Two capacitors stick out of the top of a drone's motor mount and need a lid. From the motor's axis, x outward along the arm, they stand at x -75, y ±8.5. Each is 16 mm across and rises 14.2 mm above the mount's flat top.

The mount's top ends at x -88 and is 51 mm wide. It has M3 threads at x -72, y ±26.5, with room for ears round them. On the other side the motor's can turns, with a radius of 52 mm, from 7.5 mm above the same face.

There is no load but wind, rain, spray and the odd knock in transport. It sits in full sun, at up to 50 °C. 12,000 a year.

The space is the whole problem: the lid must clear the capacitors inside and the turning motor outside. It runs from x -88 to -54, which leaves 2 mm to the can. It is 19 mm high with a 2 mm wall, so the capacitors have nearly 3 mm above them.

ASA keeps its colour and toughness in the sun. The lid is a plain hood with 3° of draft and rounded top edges, so the mould simply opens and shuts, with no slides.

A 2.5 mm thick flange lies on the mount along the two sides that face the screws, and stiffens the rim there; the ends at x -88 and -54 have none. Two ears reach out to the screws at y ±26.5, with 3.4 mm holes. The hood itself stays 45 mm wide, so the screw heads are free for a straight key.

The model, in OpenSCAD:

```openscad
// Capacitor cover.

$fn = 96;
eps = 0.01;

M3_CLEAR = 3.4;
MOUNT_X0 = -88;
MOUNT_W = 51;
CLAMP_SCREW = [-72, 26.5];
HOOD_X1 = -54;
HOOD_W = 45;
HOOD_H = 19;
HOOD_WALL = 2;
HOOD_FLANGE = 2.5;
DRAFT = 3;

// Half section of a drafted corner post, with its top edge rounded by round.
// It carries on below z = 0 by the length below.
module corner_profile(h, radius, draft, round, below) {
    cx = radius - (h - round) * tan(draft) - round / cos(draft);
    steps = 24;
    top = round > 0
        ? [for (i = [0 : steps])
              let (a = draft + (90 - draft) * i / steps)
              [cx + round * cos(a), h - round + round * sin(a)]]
        : [[cx, h]];
    polygon(concat(
        [[0, -below], [radius + below * tan(draft), -below]],
        top,
        [[0, h]]
    ));
}

// A block that narrows by its draft from z = 0 upwards.
module block(x0, x1, y0, y1, h, radius, draft, round = 0, below = 0) {
    hull()
        for (x = [x0 + radius, x1 - radius], y = [y0 + radius, y1 - radius])
            translate([x, y, 0])
                rotate_extrude()
                    corner_profile(h, radius, draft, round, below);
}

module hood_body(inset = 0, below = 0) {
    block(MOUNT_X0 + inset, HOOD_X1 - inset,
          inset - HOOD_W / 2, HOOD_W / 2 - inset,
          HOOD_H - inset, 5 - inset, DRAFT, 3.5 - inset, below);
}

module hood() {
    x = CLAMP_SCREW[0];
    y = CLAMP_SCREW[1];
    difference() {
        union() {
            hood_body();
            block(MOUNT_X0, HOOD_X1, -MOUNT_W / 2, MOUNT_W / 2, HOOD_FLANGE, 4, DRAFT);
            block(x - 5, x + 5, -y - 5, y + 5, HOOD_FLANGE, 4.5, DRAFT);
        }
        hood_body(HOOD_WALL, below = eps);
        for (s = [1, -1])
            translate([x, s * y, -eps])
                cylinder(h = HOOD_FLANGE + 2 * eps, d = M3_CLEAR);
    }
}

hood();
```
